This is the white outer skin on the left flank of a floor cleaning robot, which service staff take off to reach the frame. Sizes run from the floor under the machine's middle: x left, y rearward, z up. It continues the given body surface. Above, it meets the shoulder along a line through (y, z) = (-420, 673), a rounded low point near (100, 577) and (420, 648). Below, it meets the flank cover, and behind y = 206 the rear cover, along a line by (-196, 300), (-140, 478), (206, 574) and (420, 594), and ends at z = 231. In front, the next panel's edge runs from x = 150 at z = 231 to x = 90 at z = 648. Behind, it meets its twin at x = 0. Three frame tabs face straight left at (205, -235, 375), (192, -160, 606) and (200, 255, 594), each with a rubber socket for a 7 mm ball. It bears only handling loads. Yearly need: 2,000.

A large curved skin with an exact outline, made 2,000 times a year, suits injection moulding. ABS with a 3 mm wall is stiff enough for handling.

- The sockets all face left, so the panel pushes on and pulls off sideways. The mould opens the same way, and the three bosses need no slides.
- Each boss stops 4 mm short of its tab, which leaves room for the ball stud's hexagon. It is 8.5 mm across at its end, with a 3.3 mm core for the stud's 4.2 mm thread. No screw shows outside.
- The panel keeps 0.6 mm back from each seam line, half of a 1.2 mm gap.
- At the rear it stops 1.5 mm from the centre, half of a 3 mm gap. There the skin runs almost along the mould's opening direction, and the wider gap alone doesn't give the tip enough draft: on the body's own surface it would have less than 0.1°, and that surface reaches 1° only about 18 mm from the centre. So from 22 mm off the centre to the tip the skin runs straight, with just over 1° inside and out, which sets the tip about 0.2 mm rearward of the body's surface.
- A 6.5 mm round flat on the outside gives the sprue a clean place to be cut off.

CAD program (CadQuery, mm):

```python
"""Side panel left."""

import math
import cadquery as cq

FAR = 1000
WALL = 3
SEAM = 1.2
WIDEST_Y = 30
BODY_ROWS = [
    (120, 120, 292, -346, 388, 2.8),
    (210, 220, 289, -344, 384, 2.8),
    (305, 335, 284, -338, 378, 2.8),
    (400, 480, 275, -327, 370, 2.7),
    (460, 590, 267, -314, 365, 2.65),
    (485, 636, 263, -309, 362, 2.6),
    (515, 672, 246, -302, 346, 2.6),
    (545, 702, 241, -295, 342, 2.55),
    (615, 775, 231, -277, 336, 2.5),
    (715, 880, 214, -246, 324, 2.4),
]
PANEL_FOOT = 231
REAR_SEAM = 3  # gap between this panel's rear tip and its twin's, wider than the others
TIP_X, TIP_DRAFT = 22, 1.1  # from this x to the rear tip the skin runs straight, with this draft
BAND_LINE = [(-420, 673), (100, 577, 400), (420, 648)]  # between the white panels and the shoulder: y, z, radius
FLANK_LINE = [(-201, 100), (-196, 300, 400), (-140, 478, 100), (206, 574, 600), (420, 594)]
GATE_PAD = (267, 27, 533)  # the flat that the side panel's sprue is cut from
FRONT_HALF_FOOT, FRONT_HALF_TOP, FRONT_TOP = 150, 90, 648
CHASSIS_TOP = 164
PLATE_T = 3
STOREY = 228
SHELF_Z = CHASSIS_TOP + STOREY
SHELF_TOP = SHELF_Z + PLATE_T
RING_Z = SHELF_TOP + STOREY
MID_Z = SHELF_Z - 17
HIGH_Z = RING_Z - 17
SIDE_SEATS = [(205, -235, MID_Z), (192, -160, HIGH_Z), (200, 255, HIGH_Z - 12)]
BALL_GAP = 4
BOSS_D = 8.5
PILOT_D = 3.3


def sin(angle):
    return math.sin(math.radians(angle))


def cos(angle):
    return math.cos(math.radians(angle))


def tan(angle):
    return math.tan(math.radians(angle))


def oval(z_front, z_rear, half, front, rear, fullness):
    """One section of a cover: a full oval in a plane that rises toward the rear."""
    points = []
    for angle in range(0, 360, 10):
        reach = (abs(sin(angle)) ** fullness + abs(cos(angle)) ** fullness) ** (-1 / fullness)
        y = WIDEST_Y + reach * cos(angle) * (rear - WIDEST_Y if cos(angle) > 0 else WIDEST_Y - front)
        z = z_front + (z_rear - z_front) * (y - front) / (rear - front)
        points.append(cq.Vector(half * reach * sin(angle), y, z))
    return cq.Wire.assembleEdges([cq.Edge.makeSpline(points, periodic=True, parameters=list(range(37)))])


def inset(row, by):
    """The row drawn in all round within its own plane."""
    z_front, z_rear, half, front, rear, fullness = row
    rise = by * (z_rear - z_front) / (rear - front)
    return z_front + rise, z_rear - rise, half - by, front + by, rear - by, fullness


def body(depth=0):
    """The body's skin, or what lies so deep under it. The rows' corners are cut off twice, so that it flows."""
    rows = [inset(row, depth) for row in BODY_ROWS]
    for _ in range(2):
        rows = [rows[0], *([a + (b - a) * t for a, b in zip(p, q)] for p, q in zip(rows, rows[1:]) for t in (0.25, 0.75)), rows[-1]]
    return cq.Workplane(obj=cq.Solid.makeLoft([oval(*row) for row in rows], False))


def outline(corners, by=0):
    """A sketch from corners (u, v) or (u, v, radius), grown all round."""
    points = [cq.Vector(corner[0], corner[1], 0) for corner in corners]
    face = cq.Face.makeFromWires(cq.Wire.makePolygon(points, close=True))
    for point, (_, _, *radius) in zip(points, corners):
        if radius:
            nearest = min(face.Vertices(), key=lambda vertex: (vertex.Center() - point).Length)
            face = face.fillet2D(radius[0], [nearest])
    wire = face.outerWire()
    if by:
        wire = wire.offset2D(by, "intersection")[0]
    return cq.Sketch().face(wire)


def taper(point, way, d, length, angle=1):
    """A drafted boss, well or cored hole, d across at the point."""
    return cq.Solid.makeCone(d / 2, d / 2 + length * tan(angle), length, point, way)


def screw_bosses(room, seats, way, length=45, d=BOSS_D, hole=PILOT_D):
    """Takes bosses out of a cover's room: they grow from their seats into the wall, and are cored down to it."""
    for seat in seats:
        boss = cq.Workplane(obj=taper(seat, way, d, length, 0.5))
        room = room.cut(boss.cut(cq.Workplane(obj=taper(seat, way, hole, length, -0.5))))
    return room


X = cq.Vector(1, 0, 0)


def under_band(by=0):
    return outline([*BAND_LINE, (420, 0), (-420, 0)], by)


def flank_field(by=0):
    return outline([*FLANK_LINE, (420, 100)], by)


def front_field(by=0):
    lean = (FRONT_HALF_FOOT - FRONT_HALF_TOP) / (FRONT_TOP - PANEL_FOOT)
    corners = [(FRONT_HALF_FOOT + lean * (PANEL_FOOT - z), z) for z in (200, 700)]
    return outline([*corners, *((-x, z) for x, z in corners[::-1])], by)


def side_panel_wall():
    room = screw_bosses(body(WALL), [cq.Vector(*seat) + X * BALL_GAP for seat in SIDE_SEATS], X)
    flank = cq.Workplane("YZ").placeSketch(flank_field(SEAM / 2)).extrude(FAR)
    below = cq.Workplane("XY", origin=(0, 0, -1)).rect(2 * FAR, 2 * FAR).extrude(PANEL_FOOT + 1)
    front = cq.Workplane("XZ").placeSketch(front_field(SEAM / 2)).extrude(500)
    return (
        cq.Workplane("YZ", origin=(TIP_X, 0, 0))
        .placeSketch(under_band(-SEAM / 2))
        .extrude(320 - TIP_X)
        .cut(flank)
        .cut(below)
        .cut(front)
        .cut(room)
    )


def side_panel_outside():
    return body().union(cq.Workplane("YZ", origin=GATE_PAD).circle(6.5 / 2).extrude(-20))


def make_side_panel_left():
    reach = TIP_X - REAR_SEAM / 2
    panel = side_panel_wall().intersect(side_panel_outside())
    rear = panel.faces("<X").val()
    tip = cq.Solid.extrudeLinear(rear, cq.Vector(-reach, reach * tan(TIP_DRAFT), 0))  # the rear tip
    return panel.union(cq.Workplane(obj=tip))


result = make_side_panel_left()
```
